In a robot wrist's brake, a spring steel star wheel has to slip when it is caught at speed. One of your washers lies on each side of it and gives the friction.

The shaft is 17 across with two flats, 15.6 apart. The star is 1.5 thick with a 17.3 bore and a hub 23 across. Disc springs press the stack with 79 N, and the star should slip at about 0.26 N m. A threaded nut behind the springs must never feel the drag. The front washer dips slightly into a 23 mm hole in the housing.

Spacer and nut will be cut to suit your thickness, up to 1.5 mm, but it must hold within 0.05 so that the spring force stays right. It runs dry, and slips only in emergencies. We need 1,200 a year.

The slip torque has to be steady after months at rest. Phosphor bronze against spring steel does not rust together or seize, and its friction is about 0.17 dry. Rolled strip holds the thickness, so the washer is only cut by laser and tumbled.

The outside is 22, which passes the 23 mm hole with 0.5 all round. The rubbing ring then runs from 17.3 to 22, with a mean radius of 9.8 mm. Two faces give 2 × 0.17 × 79 × 0.0098 = 0.26 N m, as asked. The pressure is 79 / 145 mm² = 0.54 MPa.

The hole is 17.24 with two flats 15.84 apart, so the washer turns with the shaft. Each takes half the drag, 0.13 N m, into the flats and keeps it off the nut. The play of 0.24 lets it slide along the shaft under the springs.

At 1 mm thick it stays flat where the spring's inner edge presses.

The model, in CadQuery:

```python
"""Friction washer small."""

import cadquery as cq

FRICTION_T = 1
SHAFT_FLAT = 0.7
bearing = (17, 26, 5)
friction = 22

# Two flats drive the friction washers: their distance from the axis
shaft_flats = bearing[0] / 2 - SHAFT_FLAT

hole = (
    cq.Workplane("XY")
    .circle(bearing[0] / 2 + 0.12)
    .extrude(FRICTION_T)
    .intersect(cq.Workplane("XY").rect(friction, 2 * shaft_flats + 0.24).extrude(FRICTION_T))
)

result = cq.Workplane("XY").circle(friction / 2).extrude(FRICTION_T).cut(hole)
```
